Cover the chains along one side of a pallet roller bed. The bed is 2,120 mm long. Heights are from the plane of the roller tops, widths from the outer face of the bed's side wall, measured inward.

The side wall ends level with the roller tops. It has M6 press nuts 13 mm below them, at 140, 760, 1,380 and 2,000 mm from the front end. The chains run between this wall and a thin inner wall that stands at 56.5 to 58 mm and rises 6 mm above the rollers. The chains themselves reach up to 2.5 mm.

Pallets may come within 85 mm of the datum face, and lifting fingers pass 67 mm above the rollers. Splinters fall on the cover all day, in a damp hall. It has to come off for chain work. Forty a year.

One fold does it: an angle whose short leg lies outside the side wall and whose top reaches over both walls. I use 2 mm galvanised sheet, cut by laser and folded in one length of 2,120 mm. It needs no paint in the damp.

The top's underside is 7 mm above the rollers. That clears the inner wall by 1 mm and the chains by 4.5 mm. The top reaches 59 mm in, just past the inner wall, so splinters fall outside the chain way and the pallets, 85 mm in at the nearest, don't touch it.

The outer leg is 31 mm high and has four 6.6 mm holes for the press nuts, 9 mm from its lower edge. With four screws out, the cover lifts straight up.

The model, in CadQuery:

```python
"""Chain cover.

y is the height over the floor, with the roller tops at 270. x = 0 is the middle of the outer leg, 1 mm outside the side wall's outer face, and inward is -x. z runs from the front end.
"""

import cadquery as cq

CLEAR = {4: 4.5, 6: 6.6, 8: 9, 10: 11, 12: 13.5, 16: 17.5}  # ISO 273, medium
COVER_T = 2
BED_X = (10, 2130)  # side members
BED_L = BED_X[1] - BED_X[0]
HOOD_TOP, HOOD_W, HOOD_H = 279, 60, 31  # chain cover
HOOD_SCREW_X, HOOD_SCREW_Z = (150, 770, 1390, 2010), 257

t, r = COVER_T, COVER_T  # thickness and inner bend radius
bend_x, bend_y = -t / 2 - r, HOOD_TOP - t - r  # centre of the bend

cover = (
    cq.Workplane("XY")
    .moveTo(t / 2, HOOD_TOP - HOOD_H)
    .lineTo(t / 2, bend_y)
    .tangentArcPoint((bend_x, HOOD_TOP), relative=False)
    .lineTo(-HOOD_W, HOOD_TOP)
    .lineTo(-HOOD_W, HOOD_TOP - t)
    .lineTo(bend_x, HOOD_TOP - t)
    .tangentArcPoint((-t / 2, bend_y), relative=False)
    .lineTo(-t / 2, HOOD_TOP - HOOD_H)
    .close()
    .extrude(BED_L)
)

screw_holes = (
    cq.Workplane("YZ")
    .pushPoints([(HOOD_SCREW_Z, x - BED_X[0]) for x in HOOD_SCREW_X])
    .circle(CLEAR[6] / 2)
    .extrude(COVER_T, both=True)
)

result = cover.cut(screw_holes)
```
